Under a microscope's stage hang two concentric knobs, and this is the upper one, which moves the slide to and fro. It is fixed on a 10.6 mm brass shaft that ends 56 mm below the stage's top and is knurled for 9.5 mm, starting 0.5 mm above that end; a 13 mm gear begins at 22 mm below the top, and the lower knob, 23 mm across, starts at 56.5 mm. Fingers must tell the two apart without looking, turn this one against 45 N mm of drag, and may force it against a stop with 0.3 N m. It is wiped with 70% ethanol, and 4,000 are made a year.

At 27 mm across, the grip stands 2 mm proud of the lower knob all round, so a finger finds it by touch. Forty-eight flutes, 0.5 mm deep, give hold.

It is moulded in ABS, with its open end on the core. The rim is 2.2 mm thick and stands off a separate hub, joined by a 2 mm web at the top; a solid knob would sink and cool slowly. A slimmer neck, about 18 mm across, runs on up to 24 mm below the stage's top. It covers the turning shaft and stops 2 mm short of the gear.

Moulded bores need draft, so the seat is drilled to 10.55 mm afterwards and pressed on the 10.6 mm knurl. Forcing the stop puts 300 / 5.3 = 57 N round the knurl, or 0.2 MPa over its 316 mm². Above the seat the bore opens to clear the shaft. Ethanol can stress-crack ABS, so the pressed hub is to be tested.

CAD program (CadQuery, mm):

```python
"""Y knob. z = 0 is its lower end, 56 mm below the stage's top, and z runs up."""

import cadquery as cq


def flutes(count, depth, start, end):
    """Vee grooves round a grip, between two points (r, z) of its surface."""
    run = cq.Vector(end[0] - start[0], 0, end[1] - start[1])
    vee = (
        cq.Workplane("XY", origin=(start[0], 0, start[1]))
        .polyline([(-depth, 0), (0.05, -depth - 0.05), (0.05, depth + 0.05)])
        .close()
    )
    groove = cq.Solid.extrudeLinear(vee.val(), [], run)
    return cq.Workplane("XY").polarArray(0, 0, 360, count).eachpoint(lambda loc: groove.moved(loc))


def y_knob_moulding():
    profile = [
        (11.3, 0), (13.5, 0), (13.2, 19), (9, 19), (8.8, 32), (5.55, 32),
        (5.4, 19), (4.9, 19), (5.1, 0), (7.2, 0), (7.5, 17), (11, 17),
    ]
    rounded = (13.2, 9, 7.5, 11)
    body = (
        cq.Workplane("XZ")
        .polyline(profile)
        .close()
        .revolve(360, (0, 0, 0), (0, 1, 0))
        .edges("%CIRCLE")
        .filter(lambda e: any(abs(e.radius() - r) < 0.01 for r in rounded))
        .fillet(1)
        .faces(">Z")
        .edges(cq.selectors.RadiusNthSelector(-1))
        .fillet(0.5)
    )
    return body.cut(flutes(48, 0.5, (13.52, -1), (13.18, 20)))


blank = y_knob_moulding()
Y_SEAT = cq.Workplane("XY").circle(10.55 / 2).extrude(21)

result = blank.cut(Y_SEAT)
```
